Needed: the visible floor of the scanner slot in a guide robot's base, 100 a year.

It lies on a flat steel deck, inside a round opening of 171 mm radius in the hood. The hood is 3 mm thick and lies on the same deck. A collar of 198 mm radius rests on your part and overhangs the hood, whose halves must still slide out underneath with about 1 mm free.

From the centre of that opening:
- a laser scanner, 72 mm across, stands 156 mm ahead;
- the deck has M4 threads 145 mm to each side and 40 mm behind, and one 42 mm ahead;
- column and braces rise through it, within 112 mm to each side, from 10 mm ahead to 96 mm behind.

It carries only the light collar and a cleaner's cloth.

This is a flat cover with no real load, so it is cut from ABS sheet on a router and needs no forming tool. A laser would melt and discolour the edge, and ABS gives off hydrogen cyanide under it. The thickness does one job: at 4 mm it stands 1 mm above the 3 mm hood, which keeps the collar off the hood's halves when they slide out.

Its radius is 170 mm, 1 mm inside the hood's opening. The scanner's hole is 76 mm, for 2 mm all round. It breaks through the front edge, as the scanner stands partly beyond the disc.

The column's opening is 250 × 130 mm, which clears the braces by 13 mm at the sides, 7 mm ahead and 5 mm at the rounded front corners. Its corners come close to the rim: square, they would leave 1.5 mm of plastic. A 20 mm radius leaves nearly 10 mm. Three 4.5 mm holes match the deck's threads.

CAD program (CadQuery, mm):

```python
"""Slot floor."""

import cadquery as cq


def pair(x, y=0):
    return [(x, y), (-x, y)]


WALL = 3  # of the hood
HOOD_TOP = 345
SLOT_SCREW = (0, -42)
SLOT_FLOOR_R, SLOT_FLOOR_TOP = 170, HOOD_TOP + 1  # the halves of the hood slide out from under the collar
COLUMN_WAY, COLUMN_WAY_Y, COLLAR_POSTS = (250, 130), 48, pair(145, 40)
CLEAR = {2: 2.4, 2.5: 2.9, 3: 3.4, 4: 4.5, 5: 5.5, 6: 6.6}
DECK_TOP = HOOD_TOP - WALL
SCANNER_Y = -156
SCANNER_HOLE = 76


def window(size, corner=6):
    return cq.Sketch().rect(*size).vertices().fillet(corner).reset()


floor = (
    cq.Workplane("XY")
    .circle(SLOT_FLOOR_R)
    .extrude(SLOT_FLOOR_TOP - DECK_TOP)
    .pushPoints([(0, SCANNER_Y)])
    .circle(SCANNER_HOLE / 2)
    .cutThruAll()
    .pushPoints([*COLLAR_POSTS, SLOT_SCREW])
    .circle(CLEAR[4] / 2)
    .cutThruAll()
    .pushPoints([(0, COLUMN_WAY_Y)])
    .placeSketch(window(COLUMN_WAY, 20))
    .cutThruAll()
)

result = floor
```
